- Turning column of a robot for 210 kg payload; carries the shoulder.
- Datum: turning axis (axis 1) at the base's foot; x forward, y left, z up, mm.
- Base reducer: pilot 380, face z 278, 24 M12 on radius 205. Cable way 104.
- Its motor: upright, 175 from the axis at 150°, face z 388, pilot 114.3. Gear bearing 165, z 344–362, in oil.
- Shoulder axis (axis 2): x 350, z 675. Reducer pilot 284, face y −6, 36 M12 on radius 152.5; motor pilot 114.3, face y 112; coaxial within 0.04, motor face parallel to the reducer's within 0.02.
- Balancer pin 40: x −468, z 595, from y −182; pull 37 kN.
- Shoulder peak 12,250 N m.
- Crash: 244 kN at radius 211 from the shoulder axis, y 12, arm 95° forward or 60° back, where its lug, 46 wide, has folded a steel sleeve to 19 high (the rear sleeve sits on the column, M8); 165 kN on a base stop at radius 300, z 243–274.
- Shaft seal round the cable tube: 120, z 375–388.
- Cables rise through the cable way to a clamp on the horn (M6), and cross the horn by a 70 hole to a tray on the deck (2 M8).
- Dust, oil mist; 200 a year.

Two gear rooms, a shoulder standing off centre and a long arm for the balancer call for one hollow casting. Ductile iron takes the crash loads without cracking; sand cores form the rooms.

A turntable with a 28 mm deck covers the base reducer. Its skirt grows inside from 12 mm at the rim to 24 at the deck, so the iron freezes toward the deck. From there a closed box with walls of about 20 mm rises to the round cheek at the shoulder, because a closed section resists the twist of a load held to one side.

A horn 52 mm thick reaches back to the balancer pin. A nose in front and a post behind meet the arm's stops. Under the turntable a cast dog, 34 × 68 mm, takes the base stop. A cored hollow cuts 3 mm into its root: 165 kN over the 1,920 mm² left is 86 MPa in shear. The load's middle lies 19.5 mm below the root, which brings about 170 MPa in bending; ductile iron of grade 400-15 yields at 250 MPa, so the dog holds.

Seats are milled from four sides. Shoulder pilots and motor face are then ground in one holding, since milling alone does not keep 0.04 mm here.

The part in FreeCAD (millimetres):

```python
"""Column."""

import FreeCAD as App
import Part
from FreeCAD import Vector
import math

X, Y, Z = Vector(1, 0, 0), Vector(0, 1, 0), Vector(0, 0, 1)


def move(x=0, y=0, z=0):
    return App.Placement(Vector(x, y, z), App.Rotation())


def turn(axis, angle):
    return App.Placement(Vector(), App.Rotation(axis, angle))


def face(x, y, z, way):
    """A place whose z axis points along way."""
    x_dir = Y if abs(way.x) > 0.01 else X
    return App.Placement(Vector(x, y, z), App.Rotation(x_dir, way.cross(x_dir), way, "ZXY"))


def lift(place, z):
    return place * move(0, 0, z)


def flip(place):
    return place * turn(X, 180)


def ring(place, r, angles):
    return [place * turn(Z, a) * move(r) for a in angles]


def evenly(count, first=0):
    return [first + 360 * k / count for k in range(count)]


def groups(middles, count, step):
    return [m + step * (k - (count - 1) / 2) for m in middles for k in range(count)]


SHOULDER_X, SHOULDER_Z = 350, 675
STOCK = 3  # on every cast face that is machined
DRAFT = 1.5  # on cast walls that the pattern forms
THREAD_PITCH = {3: 0.5, 4: 0.7, 5: 0.8, 6: 1, 8: 1.25, 10: 1.5, 12: 1.75, 16: 2, 20: 2.5, 24: 3}
CLEAR = {3: 3.4, 4: 4.5, 5: 5.5, 6: 6.6, 8: 9, 10: 11, 12: 13.5, 16: 17.5, 24: 26}


def tapped(places, m, depth, spot=None, drill_depth=None):
    return drill(places, round(m - THREAD_PITCH[m], 2), drill_depth or depth + 3 * THREAD_PITCH[m], m, depth, spot)


def port(places, depth, spot=None):
    """An oil port, M16 x 1.5."""
    return drill(places, 14.5, depth + 5, 16, depth, spot)


def passing(places, m, depth, spot=None):
    return drill(places, CLEAR[m], depth + 2, spot=spot)


BIG_PILOT, BIG_CIRCLE, BIG_SCREW = 114.3, 200, 12
R1_BACK, R1_PILOT, R1_CASE_R, R1_CASE_M = 109, 380, 205, 12
R1_CASE_ANGLES = groups([-76], 10, 8) + groups([168], 2, 8) + groups([84], 12, 8)
R2_FLANGE, R2_BACK, R2_PILOT, R2_LENGTH, R2_CASE_R, R2_CASE_M = 325, 89, 284, 137, 152.5, 12
R2_CASE_ANGLES = evenly(36, 5)
STAGE_1_CENTRES = 2.5 * (108 + 32) / 2
STAGE_1_ANGLE = 150
BEARING_1 = (130, 165, 18)
SEAL_1 = (100, 120, 12)
TUBE_1_D = 100


def motor_screws(place):
    return [flip(p) for p in ring(place, BIG_CIRCLE / 2, evenly(4, 45))]


BASE_WALL = 14
R1_Z = 169
R1_AT = face(0, 0, R1_Z, -Z)
DOG_R, DOG_SIZE, DOG_Z = 300, (34, 68), 243
DISC_R, DISC_UNDER, DECK_Z, DECK_T, APRON_Z, MOTOR_1_Z = 278, R1_Z + R1_BACK, 366, 28, 337, 388
BEARING_1_Z = 344
PINION_ROOM = 96
SKIRT_MOUTH_R, SKIRT_ROOT_R = 266, 251  # inside; the skirt thickens from its rim to the deck, which feeds it as it freezes
CHEEK_R, CHEEK_NEAR, CHEEK_FAR, MOTOR_2_Y, R2_Y = 184, -43, 102, 112, -95
HORN_X, HORN_Z, HORN_NEAR, HORN_FAR, HORN_FACE = -468, 595, -140, -88, -182
PEDESTAL = [(96, 352), (210, 352), (210, 322), (350, 322), (444, 512, 120), (526, 618), (SHOULDER_X, SHOULDER_Z), (176, 700), (156, 500, 300), (128, 390, 60)]
PEDESTAL_POCKET = [(156, 372, 8), (215, 372), (240, 339), (326, 339, 12), (428, 545, 8), (192, 610, 8), (182, 495, 200)]
PEDESTAL_WALL, WEB_Y, WEB_WINDOW, COLUMN_PARTING = 20, 0, (70, 36, 14, 296, 378), 84
BOX_BACK, BOX_ROWS = 184, [(322, 356, 196, 108), (400, 424, 168, 120), (470, 468, 138, 118), (540, 504, 100, 106), (620, 522, 92, 92)]
BOX_CORE_HOLE = (56, 290, 432)  # diameter, x, z
FRONT_STOP, BACK_STOP, STOP_R, STOP_Y, LUG_W, CRUSHED_H = 95, -60, 211, 12, 46, 19  # the leans at which the sleeves of axis 2 are used up
BACK_POST = [(150, 0), (242, 0, 4), (242, -26, 10), (95, -108)]  # from axis 2, and behind the sleeve's seat
NOSE_RIB, NOSE_Y = [(362, 326), (400, 340, 20), (490, 500, 200), (587, 594, 6), (587, 630), (500, 630), (420, 500), (345, 340)], (-10, 62)
NOSE_SLOT, NOSE_SLOT_Y = [(330, 375), (450, 375), (520, 490), (400, 490)], (20, 44)
NOSE_HOLLOW = [(425, 505), (474, 505), (552, 598), (480, 598)]
HORN = [(30, 352), (30, 368), (-62, 422, 80), (-200, 445, 120), (-425, 662, 50), (-545, 628, 50), (-467, 492, 200), (-352, 305, 20), (-205, 285), (-180, 352)]
HORN_POCKET = [(-95, 384, 8), (-100, 410, 8), (-210, 428, 120), (-385, 590, 12), (-455, 515, 12), (-372, 384, 12)]
HORN_WINDOW = (-305, 425, 70)  # x, z, diameter: the harness passes here
R2_AT, CHEEK_AT = face(SHOULDER_X, R2_Y, SHOULDER_Z, -Y), face(SHOULDER_X, 0, SHOULDER_Z, Y)
MOTOR_1_AT = turn(Z, STAGE_1_ANGLE) * face(STAGE_1_CENTRES, 0, MOTOR_1_Z, -Z)
MOTOR_2_AT = face(SHOULDER_X, MOTOR_2_Y, SHOULDER_Z, -Y) * turn(Z, 180)
HORN_AT = face(HORN_X, HORN_FACE, HORN_Z, -Y)
FRONT_STOP_AT = move(SHOULDER_X, STOP_Y, SHOULDER_Z) * turn(Y, FRONT_STOP) * face(LUG_W / 2 + CRUSHED_H, 0, STOP_R, -X)
BACK_STOP_AT = move(SHOULDER_X, STOP_Y, SHOULDER_Z) * turn(Y, BACK_STOP) * face(-LUG_W / 2 - CRUSHED_H, 0, STOP_R, X)
HORN_EAR_AT, HORN_EAR_T = face(-240, HORN_FAR - 6, 570, Y) * turn(Z, 90), 14  # carries the clamp that ends the twist of axis 1
DOG_AT = face(DOG_R, 0, DOG_Z, -Z)
COLUMN_SCALE = move(SHOULDER_X, 48, SHOULDER_Z + CHEEK_R + 3) * turn(Z, 180)
TRAY_SCREWS = ring(move(0, 0, DECK_Z + 2), 247, (256, 284))
COLUMN_PLUGS = ring(move(0, 0, DECK_Z), 140, [80]) + ring(face(SHOULDER_X, CHEEK_FAR - 2, SHOULDER_Z, Y), 118, (90, 270))
PIN_D = 40


def outline(points, z=0):
    """A closed face through (x, y) or (x, y, corner radius)."""
    corners, edges = [], []
    for before, here, after in zip([points[-1], *points], points, [*points[1:], points[0]]):
        p = Vector(here[0], here[1], z)
        if len(here) == 2:
            corners.append([p])
            continue
        u = (Vector(before[0], before[1], z) - p).normalize()
        v = (Vector(after[0], after[1], z) - p).normalize()
        half = math.acos(u.dot(v)) / 2
        leg = here[2] / math.tan(half)
        corners.append([p + u * leg, p + (u + v).normalize() * (here[2] * (1 / math.sin(half) - 1)), p + v * leg])
    for corner, following in zip(corners, [*corners[1:], corners[0]]):
        if len(corner) == 3:
            edges.append(Part.Arc(*corner).toShape())
        if (corner[-1] - following[0]).Length > 1e-6:
            edges.append(Part.LineSegment(corner[-1], following[0]).toShape())
    return Part.Face(Part.Wire(edges))


def inset(points, d):
    """Moves the sides of an anticlockwise outline inwards; its arcs keep their centres."""
    moved = []
    for before, here, after in zip([points[-1], *points], points, [*points[1:], points[0]]):
        u = Vector(here[0] - before[0], here[1] - before[1], 0).normalize()
        v = Vector(after[0] - here[0], after[1] - here[1], 0).normalize()
        k = d / (1 + u.dot(v))
        radius = [r - math.copysign(d, u.cross(v).z) for r in here[2:]]
        moved.append((here[0] - (u.y + v.y) * k, here[1] + (u.x + v.x) * k, *radius))
    return moved


def oblong(w, h, r=0, x=0, y=0):
    return outline([(x + i * w / 2, y + j * h / 2, r)[:3 if r else 2] for i, j in ((1, 1), (-1, 1), (-1, -1), (1, -1))])


def disc(d, x=0, y=0):
    return Part.Face(Part.Wire([Part.makeCircle(d / 2, Vector(x, y, 0))]))


def pad(sketch, z0, z1, at=App.Placement(), edge=0):
    """Extrudes a sketch from z0 to z1 of a place; edge rounds both ends."""
    h = z1 - z0
    block = sketch.extrude(Vector(0, 0, h))
    if edge:
        ends = [e for e in block.Edges if abs(e.CenterOfMass.z - h / 2) > h / 2 - 0.001]
        block = block.makeFillet(edge, ends)
    return block.transformed(lift(at, z0).toMatrix())


def across(sketch, y0, y1, edge=0):
    """Extrudes a side view (x, z) from y0 to y1."""
    return pad(sketch, -y1, -y0, face(0, 0, 0, -Y), edge)


def along(sketch, x0, x1, edge=0):
    """Extrudes an end view (y, z) from x0 to x1."""
    return pad(sketch, x0, x1, face(0, 0, 0, X), edge)


def tapered(points, y0, y1):
    """Extrudes a side view (x, z) from y0 to y1, narrowing by the draft."""
    narrow = inset(points, abs(y1 - y0) * math.tan(math.radians(DRAFT)))
    block = Part.makeLoft([outline(points, -y0).OuterWire, outline(narrow, -y1).OuterWire], True, True)
    return block.transformed(face(0, 0, 0, -Y).toMatrix())


def turned(profile, at=App.Placement(), arc=360):
    """Revolves a profile (radius, z) about the z axis of a place."""
    section = outline(profile)
    section.rotate(Vector(), X, 90)
    return section.revolve(Vector(), Z, arc).transformed(at.toMatrix())


def drill(places, d, depth, tap=0, tap_depth=0, spot=None):
    """The tools for a set of holes, with their threads, spot faces and drill points."""
    mouth = (tap or d) / 2
    profile = [(0, -depth - d / 2 * math.tan(math.radians(31))), (d / 2, -depth)]
    profile += [(d / 2, -tap_depth), (mouth, -tap_depth)] if tap else []
    profile += [(mouth, 0)]
    profile += [(spot[0] / 2, 0), (spot[0] / 2, spot[1]), (0, spot[1])] if spot else [(0, 0)]
    tool = turned(profile)
    return [tool.transformed(place.toMatrix()) for place in places]


def bore(place, d, height, lead):
    """The tool for a machined seat, with its lead-in chamfer."""
    r = d / 2
    mouth = [(r, height - lead), (r + lead, height)] if lead else [(r, height)]
    return turned([(0, 0), (r, 0), *mouth, (0, height)], place)


def cored(place, d, height):
    """The room that the mould leaves for a seat: smaller by the machining stock."""
    return pad(disc(d - 2 * STOCK), STOCK, height + STOCK + 1, place)


def joined(shape, *blocks):
    for block in blocks:
        shape = shape.fuse(block)
    return shape


# place, diameter, height, lead-in chamfer
COLUMN_SEATS = {
    "reducer 1 face": (face(0, 0, DISC_UNDER, -Z), 460, STOCK, 0),
    "dog": (DOG_AT, DOG_SIZE[1] + 8, STOCK, 0),
    "reducer 1 pilot": (face(0, 0, DISC_UNDER + 16, -Z), R1_PILOT, 16, 1),
    "gear bearing": (face(0, 0, BEARING_1_Z + BEARING_1[2], -Z), BEARING_1[1], BEARING_1[2], 1),
    "sleeve room": (face(0, 0, BEARING_1_Z + BEARING_1[2] + 5, -Z), 152, 5, 0),
    "tube way": (move(0, 0, 360), TUBE_1_D + 4, 16, 0),
    "seal face": (move(0, 0, MOTOR_1_Z), 170, STOCK, 0),
    "seal": (move(0, 0, MOTOR_1_Z - SEAL_1[2] - 1), SEAL_1[1], SEAL_1[2] + 1, 1),
    "motor 1 face": (flip(MOTOR_1_AT), 256, STOCK, 0),
    "motor 1 pilot": (lift(flip(MOTOR_1_AT), -24), BIG_PILOT, 24, 1),
    "reducer 2 face": (lift(R2_AT, -R2_BACK), R2_FLANGE + 7, R2_BACK + R2_Y - CHEEK_NEAR, 0),
    "reducer 2 pilot": (lift(R2_AT, -R2_LENGTH - 3), R2_PILOT, R2_LENGTH + 3 - R2_BACK, 1),
    "motor 2 face": (flip(MOTOR_2_AT), 256, STOCK, 0),
    "motor 2 pilot": (lift(flip(MOTOR_2_AT), -35), BIG_PILOT, 35, 1),
    "horn face": (HORN_AT, 100, STOCK, 0),
    "horn bore": (lift(HORN_AT, HORN_FACE - HORN_FAR - 4), PIN_D, HORN_FAR - HORN_FACE + 4, 1),
}
R1_SCREWS = [flip(p) for p in ring(lift(R1_AT, -(DECK_Z - 2 - R1_Z)), R1_CASE_R, R1_CASE_ANGLES)]
R2_SCREWS = ring(lift(R2_AT, -R2_BACK), R2_CASE_R, R2_CASE_ANGLES)
COLUMN_HOLES = {
    "reducer 1 screws": passing(R1_SCREWS, R1_CASE_M, DECK_Z - DISC_UNDER, (22, 4)),
    "motor 1 screws": tapped(motor_screws(MOTOR_1_AT), BIG_SCREW, 20),
    "reducer 2 screws": tapped(R2_SCREWS, R2_CASE_M, 23),
    "motor 2 screws": tapped(motor_screws(MOTOR_2_AT), BIG_SCREW, 20, drill_depth=24),
    "tray screws": tapped(TRAY_SCREWS, 8, DECK_T + 6),
    "oil plugs": port(COLUMN_PLUGS, 26, (28, 6)),
    "back sleeve": tapped([BACK_STOP_AT], 8, 12),
    "front stop": tapped([FRONT_STOP_AT * move(10, 14)], 8, 11),  # takes a spacer for a shorter range
    "clamp screw": passing([HORN_EAR_AT], 6, HORN_EAR_T),
}


def pedestal_box(wall=0):
    sections, back, near, lean = [], BOX_BACK, WEB_Y + PEDESTAL_WALL, 5
    for z, front, far_back, far_front in BOX_ROWS:
        plan = [(back + wall + lean, near), (front - 1.2 * wall - 3 * lean, near), (front - 1.2 * wall, COLUMN_PARTING - wall), (front - 1.2 * wall - 2, far_front - wall, 6),
                (back + wall + 2, far_back - 1.5 * wall, 6), (back + wall, COLUMN_PARTING - 1.5 * wall)]
        sections.append(outline(plan, z).OuterWire)
    return Part.makeLoft(sections, True, False, False, 8)


def column_skin():
    # turntable, with the apron in front and the dog of axis 1 under it
    skin = turned([(0, DISC_UNDER + 2), (DISC_R, DISC_UNDER + 2, 4), (DISC_R, 304), (DISC_R - 3, 308), (DISC_R - 3, DECK_Z, 7), (0, DECK_Z)])
    skin = skin.cut(across(outline([(205, DECK_Z + 4), (240, APRON_Z, 20), (400, APRON_Z), (400, DECK_Z + 4)]), -300, 300))
    skin = joined(
        skin,
        pad(outline([(150, -212), (364, -68, 12), (364, 112, 12), (150, 218)]), 306, APRON_Z, edge=4),
        pad(outline([(230, -110), (368, -52, 8), (368, 88, 8), (230, 140)]), DISC_UNDER, 318, edge=4),
        pad(disc(2 * 223), DISC_UNDER - STOCK, DISC_UNDER + 4),
        pad(oblong(*DOG_SIZE, DOG_SIZE[0] / 2), DOG_Z - DISC_UNDER - 4, STOCK, DOG_AT),
    )
    # pedestal and cheek, with the nose and the post that stop axis 2
    skin = joined(skin, tapered(PEDESTAL, COLUMN_PARTING, CHEEK_NEAR + 1), tapered(PEDESTAL, COLUMN_PARTING, CHEEK_FAR - 3))
    skin = skin.cut(tapered(PEDESTAL_POCKET, CHEEK_NEAR, WEB_Y))
    skin = joined(skin, pedestal_box(), across(outline(NOSE_RIB), *NOSE_Y, edge=3))
    skin = skin.cut(pad(oblong(200, 200), 0, 40, FRONT_STOP_AT))
    skin = joined(
        skin,
        along(outline([(5, 360), (5, 462), (-42, 462), (-150, 374, 100), (-195, 360)]), BOX_BACK, BOX_BACK + PEDESTAL_WALL),
        turned([(0, CHEEK_NEAR), (CHEEK_R - 4, CHEEK_NEAR, 6), (CHEEK_R + 3, COLUMN_PARTING), (CHEEK_R + 2.5, CHEEK_FAR, 17), (0, CHEEK_FAR)], CHEEK_AT),
        pad(oblong(186, 186, 20), -20, STOCK, flip(MOTOR_2_AT)),
        pad(outline(BACK_POST), -28, 28, BACK_STOP_AT * face(0, -STOP_R, 0, X)),
        pad(oblong(28, 86, 4, 0, 31), -8, 0, COLUMN_SCALE),
    )
    # horn for the balancer
    skin = skin.fuse(across(outline(HORN), HORN_NEAR, HORN_FAR, edge=6))
    skin = skin.cut(across(outline(HORN_POCKET), HORN_NEAR - 1, HORN_NEAR + 10))
    skin = skin.cut(across(disc(HORN_WINDOW[2], *HORN_WINDOW[:2]), HORN_NEAR, HORN_FAR))
    skin = joined(
        skin,
        turned([(0, STOCK), (42, STOCK), (48, -46), (0, -46)], HORN_AT),
        along(outline([(HORN_FAR - 14, 360), (HORN_FAR - 14, 470), (-40, 360)]), -262, -238),
        pad(oblong(136, 36, 14, 52), -HORN_EAR_T, 0, HORN_EAR_AT),
    )
    # bosses on the deck
    return joined(
        skin,
        turned([(0, 360), (98, 360), (98, 372), (78, MOTOR_1_Z + STOCK), (0, MOTOR_1_Z + STOCK)]),
        pad(oblong(186, 186, 20), -28, STOCK, flip(MOTOR_1_AT)),
        *[pad(disc(36), -10, 0, place) for place in TRAY_SCREWS + [lift(COLUMN_PLUGS[0], STOCK)]],
    )


def column_rooms():
    """The two gear rooms, the pedestal's box and the hollows behind the skirt"""
    under, back = DECK_Z - DECK_T, CHEEK_FAR - 18
    rooms = pedestal_box(PEDESTAL_WALL)
    rooms = rooms.fuse(across(outline(PEDESTAL_POCKET), WEB_Y + PEDESTAL_WALL, CHEEK_FAR - 3 - PEDESTAL_WALL))
    rooms = rooms.common(across(outline([(100, 372), (215, 372), (240, 339), (600, 339), (600, 700), (100, 700)]), 0, 200))
    rooms = joined(
        rooms,
        across(outline(NOSE_SLOT), *NOSE_SLOT_Y, edge=8),
        across(outline(NOSE_HOLLOW), NOSE_Y[0] + PEDESTAL_WALL, NOSE_Y[1] - PEDESTAL_WALL, edge=8),
    )
    rooms = rooms.cut(pad(disc(2 * CHEEK_R - 4), -50, 200, CHEEK_AT))
    rooms = joined(rooms, across(oblong(*WEB_WINDOW), WEB_Y - 1, 40), across(disc(*BOX_CORE_HOLE), 60, 180))
    for roof, start, arc in ((under, 48, 264), (318, -44, 88)):
        rooms = rooms.fuse(turned([(224, 270), (SKIRT_MOUTH_R, 270), (SKIRT_ROOT_R, roof, 12), (224, roof, 12)], turn(Z, start), arc))
    rooms = rooms.cut(pad(disc(PINION_ROOM + 2 * BASE_WALL), 0, 120, MOTOR_1_AT))
    for hollow in ((106, 32, 10, 295, 62), (64, 20, 9, 274, -52), (36, 70, 10, 332, -2)):
        rooms = rooms.fuse(pad(oblong(*hollow), 270, 310, edge=8))
    return joined(
        rooms,
        turned([(0, 270), (183, 270), (183, 300), (192, 308), (192, under, 10), (102, under), (94, BEARING_1_Z), (0, BEARING_1_Z)]),
        pad(disc(PINION_ROOM), 0, MOTOR_1_Z - DISC_UNDER - 12, MOTOR_1_AT),
        turned([(0, 0), (135, 0), (135, 54), (156, 59), (160, 63), (160, back - 7), (153, back), (125, back), (115, back - 4), (0, back - 4)], CHEEK_AT),
        *[cored(place, d, height) for place, d, height, lead in COLUMN_SEATS.values() if height > STOCK],
    )


column = column_skin().cut(column_rooms())
for seat in COLUMN_SEATS.values():
    column = column.cut(bore(*seat))
for tools in COLUMN_HOLES.values():
    column = column.cut(tools)

result = column.removeSplitter()
Part.show(result)
```
